On top of a robot's forearm sits a plug housing for the gripper's cable. Design what holds it.

Origin: the centre of a milled pad on the forearm; X forward, Y to the robot's left, Z up. The pad is 46 long in X and 19 wide, and has M6 threads at X = ±13, Y = 0. To the pad's left, at least 8 mm below its face is free. On the right, a plastic belt cover has its flat outer face at Y = −43; its rounded top edge lies 4 mm below the pad's face. One of the cover's M5 screws, at X = −92, Z = −50, may be shared.

The housing measures 150 × 84 × 50 and covers X −80 to 70 and Y 43 to 127. It stands on two 15 mm spacers, with M6 threads in its underside at (−14, 109) and (30, 59). With accelerations and the pull of its conduit, allow 50 N at the housing's centre. It will be wiped down. We need 400 yearly.

The housing sits 85 mm to one side of the pad, and the only other fixing is on a vertical face, so an angle of bent sheet reaches both. I choose 4 mm aluminium 5052, which takes the 5 mm inside bend well, laser-cut and folded once.

The top leaf is 72 wide and lies on the pad. The 50 N gives 50 × 85 = 4.3 N m at the pad, and a section of 72 × 4 less the pad's two screw holes has 157 mm³, so the stress is about 27 MPa. Four 6.6 mm holes take the pad's and the housing's screws. The latter go in from below, where their 6 mm heads fit into the 8 mm of free room, so the housing is mounted on the bench first.

The side leaf hangs flat against the belt cover and reaches back to the shared M5 screw through a 5.5 mm hole. That third point stops the bracket rocking on its narrow pad. The leaf's corners are rounded, and the part is tumbled and left bare, since 5052 withstands wiping.

The model, in FreeCAD:

```python
"""Supply bracket.

The brief's origin, the centre of the pad's face, is at (350, -95, 104) here; the axes point the same ways.
"""

import math
import FreeCAD as App
import Part
from FreeCAD import Vector

NEAR_RIM = 110
COVER_HIGH = 28
COVER_POSTS = [(258, 54), (598, 12)]
BRACKET_SEAT = 104
BRACKET_SPOTS = [(337, -95), (363, -95)]
BRACKET_SHEET, BRACKET_BEND, BRACKET_Y = 4, 5, -NEAR_RIM - COVER_HIGH
BRACKET_TOP = [(322, BRACKET_Y + BRACKET_BEND), (394, BRACKET_Y + BRACKET_BEND), (394, -22, 8), (350, 28, 8), (322, 28, 6)]  # x, y
BRACKET_SIDE = [(322, BRACKET_SEAT - BRACKET_BEND), (322, 94, 3), (306, 74, 8), (254, 74, 6), (246, 43, 6), (255, 32, 6), (410, 18, 12), (446, 35, 6), (450, 58, 6), (394, 86, 8),
                (394, BRACKET_SEAT - BRACKET_BEND)]  # x, z
SUPPLY_BOX_SPOTS = [(336, 14), (380, -36)]


def rounded(points):
    """Each corner (point, radius) of a closed outline as (start, middle, end, radius)."""
    out = []
    for (before, _), (p, r), (after, _) in zip(points[-1:] + points[:-1], points, points[1:] + points[:1]):
        if not r:
            out.append((p, p, p, 0))
            continue
        a, b = (before - p).normalize(), (after - p).normalize()
        half = a.getAngle(b) / 2
        run, middle = r / math.tan(half), p + (a + b).normalize() * (r / math.sin(half) - r)
        out.append((p + a * run, middle, p + b * run, r))
    return out


def outline(points, at):
    """The face inside a closed outline of lines and corner arcs; at(u, v) gives a corner's place in space."""
    bends = rounded([(at(*c[:2]), c[2] if len(c) > 2 else 0) for c in points])
    edges = []
    for (start, middle, end, r), following in zip(bends, bends[1:] + bends[:1]):
        if r:
            edges.append(Part.Arc(start, middle, end).toShape())
        if (following[0] - end).Length > 1e-5:
            edges.append(Part.LineSegment(end, following[0]).toShape())
    return Part.Face(Part.Wire(edges))


t, r, y, z = BRACKET_SHEET, BRACKET_BEND, BRACKET_Y, BRACKET_SEAT
x0, x1 = BRACKET_TOP[0][0], BRACKET_TOP[1][0]

top = outline(BRACKET_TOP, lambda u, v: Vector(u, v, z)).extrude(Vector(0, 0, t))
bend = outline([(y - t, z - r), (y, z - r), (y, z, r), (y + r, z), (y + r, z + t), (y - t, z + t, r + t)],
               lambda u, v: Vector(x0, u, v)).extrude(Vector(x1 - x0, 0, 0))
side = outline(BRACKET_SIDE, lambda u, v: Vector(u, y - t, v)).extrude(Vector(0, t, 0))
bracket = top.multiFuse([bend, side]).removeSplitter()

holes = [Part.makeCylinder(6.6 / 2, t, Vector(u, v, z)) for u, v in BRACKET_SPOTS + SUPPLY_BOX_SPOTS]
post_x, post_z = COVER_POSTS[0]
holes.append(Part.makeCylinder(5.5 / 2, t, Vector(post_x, y - t, post_z), Vector(0, 1, 0)))
for hole in holes:
    bracket = bracket.cut(hole)

result = bracket
Part.show(result)
```
